Two of these go into each folding drone, 120,000 a year, to snap an arm open or shut through half a turn and keep it pressed onto either stop. The cam turns with the arm and slides in its 9 mm bore, which has two opposite keyways 2.3 mm wide out to 5.2 mm radius; a 4 mm hollow rivet passes through its middle, and a spring of 6.6 mm outside diameter pushes it with 30 N at the stops and 55 N after 3 mm of travel. It works in grease against a fixed PA6 seat, whose face will mirror the cam's. At a stop it must hold against 0.05 N m, four times what the arm's weight makes about the hinge, and it has to last 2,000 folds at 0 to 40 °C.

Acetal slides well on nylon and moulds accurately, which suits a small greased cam.

Its ramps rise 0.036 mm a degree. At 30 N this gives 30 x 0.036 x 57.3 = 62 mN m before friction, against the 50 asked. They crest at half the fold, after 3.02 mm, and run on 10° past both stops, so the arm never rests slack.

Half a turn is awkward for a cam. With two opposite lobes on one track, the valley between the seat's lobes would lie right at the stop, and the arm would rest there without any pressure. So there are two tracks, 2.15 to 3.15 mm and 3.35 to 4.35 mm in radius, with one lobe on each, on opposite sides to share the load.

The body is 8.8 mm round and 3 mm thick, with two ears 2.2 mm wide that slide in the keyways. One side is flattened by 0.6 mm, to keep the gate's stub clear of the bore.

The model, in CadQuery:

```python
"""Front detent cam."""

import math
import cadquery as cq

DRAFT = 0.6                     # degrees
VESTIGE = 0.6                   # room for what is left of a gate
PLAY = 0.2                      # running fits between mouldings
FRONT_FOLD = 180
RAMP, CREST, OVERRUN = 0.036, 3, 10                     # mm a degree; in degrees, half the crest's flat and the run past a stop
D, BODY, EAR = 8.8, 3.0, 5.0
LOBES = [(3.35, 4.35, 0), (2.15, 3.15, 180)]            # inner and outer radius, angle; two tracks, as the fold is half a turn
FLANK = 80                      # half a lobe, in degrees
EAR_W = 2.2
RIVET_D = 4


def lean(height, draft=DRAFT):
    return abs(height) * math.tan(math.radians(draft))


def lift():
    """How far the cam rises from a stop to the crest."""
    return RAMP * (FRONT_FOLD / 2 - 2 * CREST)


def lobe(inner, outer, angle):
    """A lobe of the cam, on z = 0: it has a flat crest between two helical flanks."""
    height = lift() + RAMP * OVERRUN
    wall = (
        cq.Workplane("XZ")
        .polyline([(inner, -0.2), (outer, -0.2), (outer - lean(height), height), (inner + lean(height), height)])
        .close()
        .revolve(2 * FLANK, (0, 0), (0, 1))
        .rotate((0, 0, 0), (0, 0, 1), -FLANK)
    )
    sections = []
    for k in range(9):
        a = (FLANK + 4) * k / 8
        x0, x1 = inner - 0.5, outer + 0.5
        z0, z1 = height - RAMP * (a - CREST), height + 1
        section = cq.Wire.makePolygon(
            [cq.Vector(x0, 0, z0), cq.Vector(x1, 0, z0), cq.Vector(x1, 0, z1), cq.Vector(x0, 0, z1)], close=True
        )
        sections.append(section.rotate(cq.Vector(0, 0, 0), cq.Vector(0, 0, 1), a))
    ramp = cq.Workplane(obj=cq.Solid.makeLoft(sections))
    return wall.cut(ramp).cut(ramp.mirror("XZ")).rotate((0, 0, 0), (0, 0, 1), angle)


ears = (
    cq.Workplane("XY")
    .placeSketch(cq.Sketch().rect(EAR_W, 2 * EAR).vertices().fillet(0.3))
    .extrude(-BODY, taper=DRAFT)
)
# flat on the gate's side
limits = (
    cq.Workplane("XY")
    .center((VESTIGE + D / 2) / 2, 0)
    .rect(1.5 * D - VESTIGE, 2 * D)
    .extrude(-BODY, taper=DRAFT)
)
bore = (
    cq.Workplane("XY", origin=(0, 0, -BODY))
    .circle((RIVET_D + PLAY + 0.05) / 2)
    .extrude(BODY, taper=DRAFT)
)

cam = cq.Workplane("XY").circle(D / 2).extrude(-BODY, taper=DRAFT).union(ears).intersect(limits)
for inner, outer, angle in LOBES:
    cam = cam.union(lobe(inner, outer, angle))

result = cam.cut(bore)
```
